Close the underside and the end of a tapering bracket that carries a robot's beam. Two upright webs, 165.1 mm apart inside, hang from a flat top plate. Datum: the top plate's underside, at the pedestal's middle.

The webs start at the pedestal's posts, at x 310, where they are 205 mm deep, and end at x 1,195, where they are 91 mm deep. Their lower edges are straight. One web has two round openings: 125 mm across at x 507, centred 76 mm down, and 110 mm across at x 765, centred 62 mm down. The part is welded to both webs from outside, so their edges must stand proud of it.

When the robot's arm is out and brakes, it twists the bracket with 1.3 kN m about x. Painted after welding, in a moulding shop. One per robot, 100 a year.

Two webs and a top plate form an open channel, which twists easily. Closing it to a box is this part's purpose, and one bent sheet covers both the bottom and the end.

It is 4.76 mm S235, laser-cut 164 mm wide to fit between the webs, with one bend of about 83 degrees at 5 mm inside radius. The long leg follows the taper at 7.4 degrees; the short leg stands upright and meets the top plate.

If the sheet were exactly as wide as the gap, an error of half a millimetre in cutting or tacking would jam it. So it is 1.1 mm narrower; the fillet welds bridge the 0.55 mm left on each side.

The sheet is set back about 8 mm from the webs' lower edges and ends. That ledge holds the fillet weld and forgives small errors in the bend.

The box is smallest at its tip, about 15,200 mm² inside the walls' middle lines. The twist gives 1.3 million / (2 x 15,200) = 43 N per mm of wall, or 9 MPa in this sheet.

The web with the openings is stressed more. The webs' middle lines lie 171 mm apart, so the twist puts 1.3 million / (2 x 171) = 3,800 N of shear into each web. Under the opening at x 765 only a strip about 29 mm deep is left. Even if that strip took all the shear without help from the top plate or this sheet, it would bend most about 30 mm from the opening's middle toward the tip, where it is 34 mm deep. In a web 6.35 mm thick that gives 6 x 3,800 x 30 / (6.35 x 34²) = 93 MPa, against a yield point of 235 MPa.

The part in CadQuery (millimetres):

```python
"""Support floor. The origin lies at the short leg's outer face, 1,187 mm along x from the brief's datum."""

import math
import cadquery as cq

PLATE_5 = 4.76
BEND_R = 5
POST_D = 82.55
PEDESTAL_W = 620
SUPPORT_END = 1195
SUPPORT_ROOT_H = 205
SUPPORT_TIP_H = 91
SUPPORT_LAND = 8
SUPPORT_PLAY = 0.55  # between the sheet and each web; the welds bridge it

reach = SUPPORT_END - SUPPORT_LAND - PEDESTAL_W / 2
slope = math.atan2(SUPPORT_ROOT_H - SUPPORT_TIP_H, reach)
root_z = SUPPORT_LAND - SUPPORT_ROOT_H
outer = (0, SUPPORT_LAND - SUPPORT_TIP_H)
inner = (-PLATE_5, outer[1] + PLATE_5 * (1 - math.sin(slope)) / math.cos(slope))

result = (
    cq.Workplane("XZ")
    .polyline([
        (PLATE_5 * math.sin(slope) - reach, root_z),
        outer,
        (0, 0),
        (-PLATE_5, 0),
        inner,
        (-reach, root_z + PLATE_5 * math.cos(slope)),
    ])
    .close()
    .extrude(POST_D - SUPPORT_PLAY, both=True)
    .edges("|Y")
    .edges(cq.selectors.NearestToPointSelector((inner[0], 0, inner[1])))
    .fillet(BEND_R)
    .edges("|Y")
    .edges(cq.selectors.NearestToPointSelector((outer[0], 0, outer[1])))
    .fillet(BEND_R + PLATE_5)
)
```
